- Carries the marking on the front of a dispensing head, where the user reads it.
- Surface: a flat, upright face of plain aluminium, 20 mm high. The label's middle sits 9.5 mm above the lower edge.
- To the right, the face stays flat for 16.5 mm from that middle, then rounds off.
- To the left, a signal lamp has its centre 22 mm away and 3 mm lower, with a bezel 7 mm across. It must stay clear.
- No load except wiping, with water and 70 % ethanol, at 10 to 40 °C.
- 500 a year.

The face offers 20 mm of height and is wiped with ethanol. I cut the label from 0.5 mm PET sheet, which water and 70 % ethanol don't attack.

It measures 24 x 15.5 mm. Upright, that leaves 1.75 mm of bare metal below and 2.75 mm above, so no edge hangs over where a cloth would catch it. To the right it ends 4.5 mm before the face rounds off and lies flat over its whole area. To the left, 6.5 mm remain to the lamp's bezel.

The corners have a radius of 2 mm, because a sharp corner is the first to lift when it is wiped.

A laser cuts the outline straight from sheet. At 500 a year that saves a cutting die, and the label needs no other forming. It is glued to the face, so the head needs no holes for it.

The part in FreeCAD (millimetres):

```python
"""Label."""

import FreeCAD as App
import Part
from FreeCAD import Vector


def block(x0, x1, y0, y1, z0, z1, r):
    """Extrudes a rectangle with corners r from z0 to z1."""
    box = Part.makeBox(x1 - x0, y1 - y0, z1 - z0, Vector(x0, y0, z0))
    corners = [e for e in box.Edges if e.BoundBox.ZLength > (z1 - z0) / 2]
    return box.makeFillet(r, corners)


label = block(-12, 12, -7.75, 7.75, 0, 0.5, 2)

result = label
Part.show(result)
```
